When a drone's rear arm is swung open, a sprung pin on the arm slides over the frame's flat ear and must drop into a lock slot by itself. This part guides it in.

Datum: arm pivot on the ear's top face; s along the open arm, t across; mm.
- The pin's axis ends at (17, 6), arriving from the -t side. Its tip has a 0.5 mm chamfer, and a 7 mm collar above it must sink freely. When seated, the collar is 1 mm above the ear, whose 5.1 mm wide lock slot it cannot enter.
- The pin swings on a lever whose fulcrum is at s 59, so it comes down on an arc. It is pressed down with about 4 N when seated and 6 N at the top of its travel.
- The lever's underside is 5.5 mm above the ear.
- A rest screw on the lever hangs 3.7 mm above the ear at (33, 6). It must land within 1 mm of further travel.
- Fixing: M3 countersunk screws, 6 mm long, through the 3 mm ear from below at (22, -3) and (33, -2).
- A 13 mm screw head sits on the pivot.
- 1,000 a year, outdoors.

The plate is 3.3 mm thick. At 3 mm the 6 mm screws would end flush after passing the ear, but the rest screw, 0.7 mm above the plate, would never land. It is 26 mm from the fulcrum and the pin 42 mm, so when the collar meets the ear after 1 mm, the rest screw has sunk only 0.6 mm and would be 0.1 mm short. At 3.3 mm the rest screw lands after 0.4 mm, with the pin 0.65 mm down, and the fixing screws end 0.3 mm below the top. The M3 threads are cut straight into the plate.

On the side from which the pin comes, the edge is a 30° ramp. It starts from a 0.4 mm land, lower than the pin's 0.5 mm chamfer, so the tip climbs instead of butting. The ramp runs 5 mm inward and stops 0.4 mm short of the nearer screw hole. A spring force of 4 to 6 N makes this light work, and aluminium 6061-T6, milled and anodised, is enough.

The slot is 7.2 mm wide for the 7 mm collar, and 10.5 mm long because the pin arrives on an arc. The plate begins at s 8.5, which leaves 2 mm to the pivot's screw head.

The part in FreeCAD (millimetres):

```python
"""Catch plate left. Drawn in s and t. As the arm opens, the lever's pin rides along the deck's ear, up the ramp, and drops into the slot."""

import math
import FreeCAD as App
import Part
from FreeCAD import Vector

REAR_EAR = 42
LOCK_PIN_D = 5
COLLAR_D = 7
FULCRUM_S = 59
LEVER_T = 6
LEVER_PIN_X = -42
CATCH_T, CATCH_SCREWS, CATCH_CORNERS = 3.3, ((22, -3), (33, -2)), ((8.5, -11, 4), (40, -8.5, 4), (37, 13, 6), (8.5, 13, 4))  # so thick that the rest screw lands before the pin's collar meets the ear
RAMP_ANGLE, RAMP_LAND = 30, 0.4
LOCK_SLOT_S, LOCK_SLOT_L = FULCRUM_S + LEVER_PIN_X - 0.7, 8.5  # long, since the pin comes in on an arc


def tan(degrees):
    return math.tan(math.radians(degrees))


def prism(points, direction):
    """A closed polygon through 3D points, extruded."""
    return Part.Face(Part.makePolygon([*points, points[0]])).extrude(direction)


catch = prism([Vector(x, y, 0) for x, y, _ in CATCH_CORNERS], Vector(0, 0, CATCH_T))
for x, y, radius in CATCH_CORNERS:
    middle = Vector(x, y, CATCH_T / 2)
    catch = catch.makeFillet(radius, [e for e in catch.Edges if e.CenterOfMass.distanceToPoint(middle) < 0.01])

(s0, t0, _), (s1, t1, _) = CATCH_CORNERS[:2]
along = Vector(s1 - s0, t1 - t0, 0).normalize()
inward = Vector(t0 - t1, s1 - s0, 0).normalize()
start = Vector(s0, t0, 0) - along * REAR_EAR
ramp = prism(
    [start + inward * x + Vector(0, 0, z) for x, z in [(0, RAMP_LAND), (CATCH_T / tan(RAMP_ANGLE), RAMP_LAND + CATCH_T), (0, RAMP_LAND + CATCH_T)]],
    along * (2 * REAR_EAR),
)

r = (COLLAR_D + 0.2) / 2
end = (LOCK_SLOT_L + COLLAR_D - LOCK_PIN_D) / 2
a, b = LOCK_SLOT_S - end + r, LOCK_SLOT_S + end - r
slot = Part.Face(Part.Wire([
    Part.LineSegment(Vector(a, LEVER_T - r, 0), Vector(b, LEVER_T - r, 0)).toShape(),
    Part.Arc(Vector(b, LEVER_T - r, 0), Vector(b + r, LEVER_T, 0), Vector(b, LEVER_T + r, 0)).toShape(),
    Part.LineSegment(Vector(b, LEVER_T + r, 0), Vector(a, LEVER_T + r, 0)).toShape(),
    Part.Arc(Vector(a, LEVER_T + r, 0), Vector(a - r, LEVER_T, 0), Vector(a, LEVER_T - r, 0)).toShape(),
])).extrude(Vector(0, 0, CATCH_T))

catch = catch.cut(ramp).cut(slot)
for x, y in CATCH_SCREWS:
    catch = catch.cut(Part.makeCylinder(3 / 2, CATCH_T, Vector(x, y, 0)))  # tapped M3

result = catch
Part.show(result)
```
